- Closes the body of a small folding quadcopter and holds the upper ends of its four arm pivots.
- Datum: aircraft centre, nose −y, z from the ground; mm.
- Lower shell: rim at z 16.5, 75 x 30 outline with a 25 waist. Pivot posts 3.5 in diameter at (±19, ±25.2) end at z 19.1, with pilots down to z 13.45 for 1.7 x 6 screws, heads 3.2.
- Arms: 5.4 wide; 7.6 eyes press upward at z 18.7 with 9 N, and swing 120° inward from 32° off the x axis. A shoulder on the eye, 50° round from the arm's axis, stops them spread; their flank stops them folded.
- Canopy and trim: undersides arched at radius 400, crest z 22.5 at y 5.
- Canopy bosses: 3 in diameter at (±4, −21.5) and (±8, 30), ending at z 20.1, for 1.4 x 4 screws from below.
- Trim pegs: 1.5 at (±12.1, −15) and (±9.3, −34).
- Nose block: 9.8 wide, from y −37.5 to −33.9, top at z 21.5.
- Button stem passes at (0, −8.1); lamps shine up near y −27.
- 200,000 a year; every gram counts.

The frame is a 1.0 mm ABS shell, injection moulded and parted at the rim, with a lug over each pivot.

Each lug has a 3.7 mm socket that bottoms on the post at z 19.1. Above it, 0.9 mm of plastic lies under the screw head. The screw therefore clamps frame to post, and the arm stays free to turn against the lug's roof at z 18.7. A 4 mm recess takes the head. The ends of the lug's mouth meet the arm as stops.

The deck follows the 400 mm arch, so canopy and trim sit without a gap. Four cups receive the canopy's bosses and locate it; each has a 1.0 mm floor with a 1.6 mm hole for the screw from below. That leaves 3 mm of thread in the boss.

The deck's middle is open for the button's stem. The opening, 44 mm long and on average 20 wide, also saves 0.9 g. A smaller window lets the lamps through, and the nose is notched for its block.

The model, in CadQuery:

```python
"""Upper frame."""

import math
import cadquery as cq

PIVOT_X, PIVOT_Y = 19, 25.2
ARM_ANGLE = 32
FOLD = 120
WALL = 1.0
DRAFT = 0.6
PLAY = 0.1
END_PLAY = 0.15  # round each arm's eye
SEAM = 16.5
CREST_Y, DECK_TOP, DECK_RADIUS = 5, 22.5, 400
BODY_PLAN = [(0, -38, 70), (12.8, -36.4, 4), (15, -13.7, 8), (12.9, -8.5, 10), (12.5, 4.8, 3), (14.7, 9.3, 3), (14.2, 29.8, 2), (10, 36.5, 2), (0, 37.5, 60)]
DECK_OPENING = [(0, -18, 9), (7, -17.5, 2), (9.8, 6, 3), (12.3, 10, 2), (11.8, 26, 2), (0, 26.5, 9)]
LUG_PLAN = [(-7, -10, 0.3), (3.7, -3.5, 1.3), (4.8, 0.2, 1.3), (3, 3.7, 1.3), (0.8, 5, 1.3), (-7, 3.8, 0.3)]
LUG_ROOF = 18.7
LUG_TOP = 20.6
LUG_BEVEL = 0.7
RIDGE_WIDTH, RIDGE_HEIGHT, RIDGE_ANGLE = 3, 0.25, 18
POST_D, POST_TOP = 3.5, 19.1
PIVOT_SCREW = (1.7, 6, 3.2, 1.4)
PIVOT_SEAT = 20
PIVOT_RECESS_D = 4
SMALL_HOLE = 1.6
BOSS_D = 3
SLOT_Y = -27.4
SLOT_PITCH = 2.5
SLOTS = 4
CANOPY_BOSSES, CANOPY_SEAT = [(4, -21.5), (-4, -21.5), (8, 30), (-8, 30)], 20.1
TRIM_PEGS = [(12.1, -15), (-12.1, -15), (9.3, -34), (-9.3, -34)]
PEG_D = 1.5
NOSE_WIDTH = 9.8
NOSE_BACK = -33.9
ARM_WIDTH = 5.4
EYE_D = 7.6
STOP_ANGLE = 50


def level(z):
    return cq.Workplane("XY", origin=(0, 0, z))


def whole(half):
    """A right half and its mirror image, anticlockwise."""
    return half + [(-x, y, r) for x, y, r in half[-2:0:-1]]


def outline(corners, inset, height):
    """A closed wire through rounded corners, moved in by inset, at a height."""
    def edge(a, b, c):
        if ((a + c) * 0.5 - b).Length > 1e-4:
            return cq.Edge.makeThreePointArc(a, b, c)
        return cq.Edge.makeLine(a, c)

    arcs = []
    for before, (x, y, radius), after in zip(corners[-1:] + corners, corners, corners[1:] + corners):
        u = cq.Vector(x - before[0], y - before[1], 0).normalized()
        v = cq.Vector(after[0] - x, after[1] - y, 0).normalized()
        half_turn = math.atan2(u.cross(v).z, u.dot(v)) / 2
        inward, convex = cq.Vector(0, 0, 1).cross(u + v).normalized(), math.copysign(1, half_turn)
        corner = cq.Vector(x, y, height) + inward * (inset / math.cos(half_turn))
        radius = max(radius - convex * inset, 0.3)
        reach, rise = radius * math.tan(abs(half_turn)), radius / math.cos(half_turn) - radius
        arcs.append((corner - u * reach, corner + inward * (convex * rise), corner + v * reach))

    edges = []
    for a, b in zip(arcs, arcs[1:] + arcs):
        edges += [edge(*a), cq.Edge.makeLine(a[2], b[0])]
    return cq.Wire.assembleEdges(edges)


def skin(*rows):
    """A solid ruled through rows of (corners, inset, height)."""
    return cq.Workplane(obj=cq.Solid.makeLoft([outline(*row) for row in rows], True))


def prism(corners, inset, bottom, height):
    """An upright solid on a rounded outline."""
    return level(bottom).add(outline(corners, inset, bottom)).toPending().extrude(height)


def deck_z(x, y):
    return DECK_TOP - (y - CREST_Y) ** 2 / (2 * DECK_RADIUS)


def under_deck(rise=0):
    """All that lies under the frame's arched deck."""
    return (
        cq.Workplane("YZ", origin=(-50, CREST_Y, DECK_TOP - DECK_RADIUS))
        .circle(DECK_RADIUS + rise)
        .extrude(100)
    )


def frame_body(wall=0):
    plan = whole(BODY_PLAN)
    return skin((plan, wall, SEAM), (plan, wall + 0.15, DECK_TOP + 1)).intersect(under_deck(-wall))


def at_pivots(shape):
    """A shape drawn about the rear right pivot, placed at all four."""
    right = shape.translate((PIVOT_X, PIVOT_Y, 0))
    rear = right.union(right.mirror("YZ"))
    return rear.union(rear.mirror("XZ"))


def lug():
    """A lug's upper half, from the seam to its bevelled outer face."""
    return skin((LUG_PLAN, 0, SEAM), (LUG_PLAN, 0.06, LUG_TOP - LUG_BEVEL), (LUG_PLAN, LUG_BEVEL, LUG_TOP))


def turned(x, y, angle):
    """A point turned about the pivot."""
    c, s = math.cos(math.radians(angle)), math.sin(math.radians(angle))
    return (x * c - y * s, x * s + y * c)


def lug_rooms():
    """In each lug, the pocket for the arm's eye and the mouth in which the arm swings. The mouth's ends are the stops: one for the arm's shoulder, one for its flank."""
    depth = LUG_ROOF - SEAM
    spread = [turned(x, 0, ARM_ANGLE + STOP_ANGLE) for x in (0, 10)]
    folded = [turned(x, -ARM_WIDTH / 2, ARM_ANGLE - FOLD) for x in (10, 0)]
    pocket = (
        level(SEAM)
        .polyline([c[:2] for c in LUG_PLAN]).close()
        .offset2D(-WALL - 0.05, "intersection")
        .extrude(depth)
    )
    eye = level(SEAM).circle(EYE_D / 2 + END_PLAY).extrude(depth)
    mouth = level(SEAM).polyline([*spread, (12, 6), (12, -6), *folded]).close().extrude(depth)
    room = pocket.union(eye).union(mouth)
    return at_pivots(room).cut(prism(whole(BODY_PLAN), -0.05, SEAM, depth))


def nose_notch():
    """Room for the nose block, from the seam up."""
    return (
        level(SEAM)
        .center(0, NOSE_BACK + 0.15 - 3)
        .rect(NOSE_WIDTH + 0.3, 6)
        .extrude(DECK_TOP - SEAM, taper=DRAFT)
    )


def pivot_holes(diameter, bottom, depth):
    """A round hole at each pivot."""
    return level(bottom).rarray(2 * PIVOT_X, 2 * PIVOT_Y, 2, 2).circle(diameter / 2).extrude(depth)


# A low ridge runs from each pivot screw to the body
ridge = (
    level(LUG_TOP - 0.1)
    .center(5.6 / 2, 0)
    .rect(5.6, RIDGE_WIDTH + 0.6)
    .extrude(RIDGE_HEIGHT + 0.1, taper=45)
    .rotate((0, 0, 0), (0, 0, 1), 180 + RIDGE_ANGLE)
)

frame = (
    frame_body()
    .union(at_pivots(lug()))
    .union(at_pivots(ridge))
    .cut(frame_body(WALL))
    .cut(lug_rooms())
    .cut(nose_notch())
)

# Pivot screws: recess for the head, hole, and a socket for the post's end
frame = (
    frame
    .cut(pivot_holes(PIVOT_RECESS_D, PIVOT_SEAT, 2))
    .cut(pivot_holes(PIVOT_SCREW[0] + 2 * PLAY, PIVOT_SEAT - 1.5, 3))
    .cut(pivot_holes(POST_D + 2 * PLAY, LUG_ROOF, POST_TOP - LUG_ROOF))
)

# Under the canopy: a large opening, a window for the head lamps, and holes for the trim's pegs
window = (
    level(LUG_ROOF + 0.3)
    .center(0, SLOT_Y + 0.8)
    .rect(SLOTS * SLOT_PITCH, 2.6)
    .extrude(5)
    .edges("|Z").fillet(0.6)
)
peg_holes = level(LUG_ROOF + 0.3).pushPoints(TRIM_PEGS).circle(PEG_D / 2 + PLAY).extrude(5)
frame = frame.cut(prism(whole(DECK_OPENING), 0, LUG_ROOF + 0.3, 5)).cut(window).cut(peg_holes)

# Cups for the canopy's bosses
for x, y in CANOPY_BOSSES:
    base, seat = cq.Vector(x, y, CANOPY_SEAT - WALL), cq.Vector(x, y, CANOPY_SEAT)
    cup = cq.Solid.makeCone(BOSS_D / 2 + WALL, BOSS_D / 2 + WALL + 0.1, deck_z(x, y) - CANOPY_SEAT + WALL / 2, base)
    hole = cq.Solid.makeCylinder(SMALL_HOLE / 2, 3, base - cq.Vector(0, 0, 1.5))
    socket = cq.Solid.makeCone(BOSS_D / 2 + 0.05, BOSS_D / 2 + 0.15, 2, seat)
    frame = frame.union(cup).cut(hole).cut(socket)

result = frame
```
